Water enters or leaves the tail thruster of an underwater vehicle, as it lifts or presses down, through an opening in its curved back, and the edge of that opening needs a smooth inlet. Measured down the thruster's axis from the inlet plane, the tunnel below starts at 18 mm, with a 116 mm bore and 122 mm outside; the skin, 3 mm thick with a hole about 129 mm across, lies about 6 mm down at the axis and falls away a further 5 mm at 72 mm to either side, and the inlet may not spread beyond 150 mm across. It takes knocks on deck and sunlight, sees only the suction of a 33 N thruster, and 30 a year are wanted.

One ring does three things: it rounds the inlet, covers the raw edge of the skin and joins the tunnel. Its underside must follow a curved back, which suits printing at 30 a year. ASA stands sunlight.

The mouth opens from 116 to 124 mm on a small radius, so the flow doesn't start at a sharp edge. The flange is 144 mm across and covers the hole's edge by about 7 mm. Its underside copies the skin with 0.4 mm of room, which makes it about 6 mm thick fore and aft and 10 mm at the sides. The outer edge is rounded by 5 mm.

Below, a spigot of 128 mm passes the hole and reaches 25 mm down. Inside, a 122.3 mm socket slips 7 mm over the tunnel with room for adhesive, so both bores are in line.

CAD program (build123d, mm):

```python
"""Tail rim."""

import math
from build123d import *

SKIN = 3
BOND = 0.1  # adhesive line
SECTION = [(0, 291, 1, 0), (62, 287, 1, 0), (123, 274, 0.9, 0), (182, 250, 0.6, 0), (237, 218, 0.3, 0), (287, 179, 0.2, 0), (328, 135, 0.1, 0),
           (356, 96, 0, 0), (370, 66, 0, 0), (372, 42, 0, 0), (361, 20, 0, 0), (341, 7, 0, 0), (315, 4, 0, 0), (289, 8, 0, 0), (265, 23, 0, 8),
           (239, 47, 0, 38), (205, 80, 0, 72), (164, 108, 0, 90), (115, 131, 0, 76), (60, 146, 0, 60), (0, 152, 0, 54)]
CAMBER, CAMBER_Y, CAMBER_R = 9, 170, 3750  # the back is an arc along the hull
RISE_FROM, RISE_TO = 370, 620  # the belly sweeps up into the tail
STATIONS = range(-130, 821, 50)
TAIL, TAIL_TILT, TAIL_RIM = (0, 664, 272), 7, (144, 124)
TUNNEL_BORE = 116
TUNNEL_D = 122
TUNNEL_TOP = 18
RIM_SPIGOT = 128
RIM_HIGH = 25
RIM_ROUND = 5


def half_section(points):
    """The sketch of a turned piece from (radius, z); a third number is the radius of the arc that leads there."""
    with BuildSketch(Plane.XZ) as sketch:
        with BuildLine():
            for a, b in zip(points, points[1:] + points[:1]):
                if len(b) > 2:
                    RadiusArc(a[:2], b[:2], b[2])
                else:
                    Line(a[:2], b)
        make_face()
    return sketch.sketch


def smooth(ring, times):
    """A closed control polygon refined toward its cubic B-spline."""
    for _ in range(times):
        trios = zip(ring[-1:] + ring[:-1], ring, ring[1:] + ring[:1])
        ring = [p for a, b, c in trios for p in (tuple((u + 6 * v + w) / 8 for u, v, w in zip(a, b, c)), tuple((v + w) / 2 for v, w in zip(b, c)))]
    return ring


RING = smooth(SECTION + [(-x, *rest) for x, *rest in SECTION[-2:0:-1]], 2)


def hull_at(k, y, inset=0.0):
    """Point k of the section at y, inset from the outer skin, and the way out of the hull there."""
    t = min(max((y - RISE_FROM) / (RISE_TO - RISE_FROM), 0), 1)
    camber, rise = CAMBER - (y - CAMBER_Y) ** 2 / (2 * CAMBER_R), t * t * (3 - 2 * t)
    a, b, c = (Vector(x, y, z + up * camber + lift * rise) for x, z, up, lift in (RING[(k + i) % len(RING)] for i in (-1, 0, 1)))
    way = ((c - b).normalized() + (b - a).normalized()).normalized()
    out, (*_, up, lift) = Vector(-way.Z, 0, way.X), RING[k % len(RING)]
    slope = out.Z * (lift * 6 * t * (1 - t) / (RISE_TO - RISE_FROM) - up * (y - CAMBER_Y) / CAMBER_R)
    return b - out * inset * math.hypot(1, slope), out


def curve(points):
    return Edge.make_spline(points, parameters=list(range(len(points))))


def band(first, last, outer=0.0, inner=SKIN, stations=STATIONS):
    """A strip of the skin along the hull, between two points of the section."""
    wires = []
    for y in stations:
        a, b = ([hull_at(k, y, inset)[0] for k in range(first, last + 1, 2)] for inset in (outer, inner))
        wires.append(Wire([curve(a), Edge.make_line(a[-1], b[-1]), curve(b[::-1]), Edge.make_line(b[0], a[0])]))
    return Solid.make_loft(wires)


TAIL_AT = Pos(TAIL) * Rot(-TAIL_TILT, 0, 0) * Rot(0, 0, 90)


def tunnel_rim(place, d, mouth, first, last, stations, lift):
    """A bell mouth whose underside lies on the skin."""
    socket, flare = TUNNEL_D / 2 + 1.5 * BOND, (mouth - TUNNEL_BORE) / 2
    skin = band(first, last, -lift, 20, stations).moved(place.inverse())
    with BuildPart() as piece:
        revolve(half_section([(d / 2 - RIM_ROUND, 0), (d / 2, -RIM_ROUND, RIM_ROUND), (d / 2, -20), (TUNNEL_D / 2 - 5, -20), (TUNNEL_D / 2 - 5, 0)]), Axis.Z)
        add(skin, mode=Mode.SUBTRACT)
        revolve(half_section([(RIM_SPIGOT / 2, -1), (RIM_SPIGOT / 2, 0.8 - RIM_HIGH), (RIM_SPIGOT / 2 - 0.8, -RIM_HIGH), (0, -RIM_HIGH), (0, -1)]), Axis.Z)
        revolve(half_section([(0, 1), (mouth / 2, 1), (mouth / 2, 0), (TUNNEL_BORE / 2, -flare, -1.2 * flare), (TUNNEL_BORE / 2, -TUNNEL_TOP), (socket, -TUNNEL_TOP), (socket, -30), (0, -30)]), Axis.Z, mode=Mode.SUBTRACT)
    return piece.part


result = tunnel_rim(TAIL_AT, *TAIL_RIM, -8, 8, STATIONS[13:], 0.4)
```
